A track wheel sits on a fixed 19.98 mm axle between two steel cheeks. This piece fills the space between bearing and cheek at each end, and keeps axle, bearings and wheel together as a unit before it goes into the machine.

Measured outward from the bearing's face, the cheek stands at 14.1 mm and can be drawn in by 0.3. The piece may touch only the bearing's inner ring, which is about 28.6 mm across. The wheel's hub turns around it out to 5.1 mm, with a bore of 41 mm on one side; on the other a circlip's eyes reach in to 35.8 mm.

An M12 bolt clamps cheek, piece and bearing with up to 40 kN. The cheek is 5 mm mild steel, and some have a 13 mm slot there. Wet and gritty. 1,200 a year.

This is a stepped ring turned from C45 bar, 13.8 mm long, which leaves 0.3 mm to slip the unit in before the bolt draws the cheek up.

The nose is 28 mm across and 6 long. It bears on the inner ring alone, passes inside hub and circlip, and ends 0.9 mm beyond the hub. There the ring widens to 36 mm.

The wide end is for the cheek. Inside its 1 mm chamfer it has about 400 mm2 left beside a 13 mm slot, so 40 kN presses with 100 MPa. A plain 28 mm ring would have some 190 mm2 and press with 210 MPa, close to mild steel's yield.

The bore is 19.95 mm, a press fit 0.03 tight on the axle, with a 0.5 mm lead-in at the nose. That holds the unit together on the bench. The outside is zinc plated, the bore masked.

The model, in OpenSCAD:

```openscad
// Axle collar. Pressed on each end of an axle, so that the wheel goes in between the cheeks as one unit. Its nose bears on the inner ring,
// and its wide, chamfered end spreads the bolt's clamp over the cheek

$fn = 96;

LEAD_IN = 0.5;
SPACER_D = 28;
SLEEVE_EDGE = 0.3;
COLLAR_D = 36;
COLLAR_BORE = 19.95;
COLLAR_L = 13.8;  // ends 0.3 short of the cheek, which the bolt draws in
COLLAR_NOSE_L = 6;

COLLAR_OUTLINE = [
    [SPACER_D / 2 - SLEEVE_EDGE, 0],
    [SPACER_D / 2, SLEEVE_EDGE],
    [SPACER_D / 2, COLLAR_NOSE_L],
    [COLLAR_D / 2, COLLAR_NOSE_L],
    [COLLAR_D / 2, COLLAR_L - 1],
    [COLLAR_D / 2 - 1, COLLAR_L]
];

bore = COLLAR_BORE / 2;

module collar() {
    rotate_extrude()
        polygon(concat(
            [[bore, LEAD_IN], [bore + LEAD_IN, 0]],
            COLLAR_OUTLINE,
            [[bore, COLLAR_L]]
        ));
}

collar();
```
